Inside a turn-counting sensor, one small shaft carries a gear wheel and drives the next wheel at a third of its own speed. I'd like you to design that shaft.

Datum is the inner face of its front bearing, rearward positive. Both bearings are 4 x 9 x 4 mm, the front one from -4 to 0 and the rear one from 8 to 12. The carried wheel has a 5 mm bore, is 3 mm wide and must sit from 0.6 to 3.6, fixed for good. The driven wheel has 51 teeth of module 0.4 and runs from 4.2 to 7.2, on a centre 13.6 mm away.

The shaft turns at up to 1,000 rpm, in both directions. Tooth force is 26 N at most. It runs at about 90 °C with little grease. 2,000 a year.

A third of the speed from 51 teeth means 17 teeth, which also fits the centres: 0.4 x (17 + 51) / 2 = 13.6 mm. I cut them into the shaft itself, since their 5.8 mm root leaves no room for a separate pinion on a useful shaft.

The teeth run from 3.6 to 7.5 mm and cover the driven wheel with some to spare. Their front end is also the stop for the carried wheel, which is pressed 0.02 mm tight on a 5.02 mm seat. At 26 N the tooth root sees 26 / (3 x 0.4 x 0.3) = 72 MPa, low for 303 stainless.

The shaft is turned, hobbed and then ground on its seats. The 4.005 mm journals grip the bearings' inner rings. The rear shoulder stops at 7.8 mm, 0.2 mm short of its bearing, so scatter in the lengths cannot wedge the two bearings apart.

CAD program (CadQuery, mm):

```python
"""Idler pinion. z points rearward, and the brief's datum, the front bearing's inner face, is at z = 5."""

from math import acos, cos, degrees, pi, radians, sin, tan
import cadquery as cq

SMALL_LEAD_IN = 0.3
END_PLAY = 0.2
GEAR_TIGHT = 0.005
SMALL_TIGHT = 0.02
GEAR_BEARING = (4, 9, 4)
GEAR_FLOOR = 5
PARTITION_AT = 13
FINE_MODULE = 0.4
FINE_PINION = 17
GEAR_W = 3
BACKLASH = 0.04
FIRST_WHEEL_AT = 5.6
WHEEL_SEAT = 5


def polar(radius, angle):
    return radius * cos(radians(angle)), radius * sin(radians(angle))


def gear_outline(module, teeth, z):
    """20 degree involute teeth, the first of them on +x."""
    pitch = module * teeth / 2
    base, tip, root = pitch * cos(radians(20)), pitch + module, pitch - module * 1.25

    def half_tooth(r):
        roll = acos(min(base / r, 1))
        at_pitch = (pi / 2 - BACKLASH / module) / teeth
        return degrees(at_pitch + tan(radians(20)) - radians(20) - tan(roll) + roll)

    foot = max(base, root)
    middle = (foot + tip) / 2
    step = 360 / teeth
    outline = cq.Workplane("XY", origin=(0, 0, z)).moveTo(*polar(root, -half_tooth(foot)))
    for i in range(teeth):
        angle = i * step
        outline = (
            outline.lineTo(*polar(foot, angle - half_tooth(foot)))
            .threePointArc(polar(middle, angle - half_tooth(middle)), polar(tip, angle - half_tooth(tip)))
            .lineTo(*polar(tip, angle + half_tooth(tip)))
            .threePointArc(polar(middle, angle + half_tooth(middle)), polar(foot, angle + half_tooth(foot)))
            .lineTo(*polar(root, angle + half_tooth(foot)))
            .threePointArc(polar(root, angle + step / 2), polar(root, angle + step - half_tooth(foot)))
        )
    return outline.close()


def stepped(steps, end):
    """A small shaft's outside from (diameter, where it begins), with both ends chamfered."""
    points = [(d / 2, z) for (d, start), stop in zip(steps, [*(s for _, s in steps[1:]), end]) for z in (start, stop)]
    (r0, z0), (r1, z1), e = points[0], points[-1], SMALL_LEAD_IN
    return [(r0 - e, z0), (r0, z0 + e), *points[1:-1], (r1, z1 - e), (r1 - e, z1)]


def solid_section(outside):
    return [(0, outside[0][1]), *outside, (0, outside[-1][1])]


IDLER_TEETH = (FIRST_WHEEL_AT + GEAR_W, PARTITION_AT - 0.5)
GEAR_JOURNAL = GEAR_BEARING[0] + GEAR_TIGHT
WHEEL_FIT = WHEEL_SEAT + SMALL_TIGHT
IDLER_SHAFT = stepped([(GEAR_JOURNAL, GEAR_FLOOR - GEAR_BEARING[2]), (WHEEL_FIT, GEAR_FLOOR), (WHEEL_SEAT, IDLER_TEETH[1]),
                       (GEAR_JOURNAL, PARTITION_AT - END_PLAY)], PARTITION_AT + GEAR_BEARING[2])

start, stop = IDLER_TEETH
shaft = cq.Workplane("XZ").polyline(solid_section(IDLER_SHAFT)).close().revolve(360, (0, 0), (0, 1))
gear = gear_outline(FINE_MODULE, FINE_PINION, start).extrude(stop - start)

result = shaft.union(gear)
```
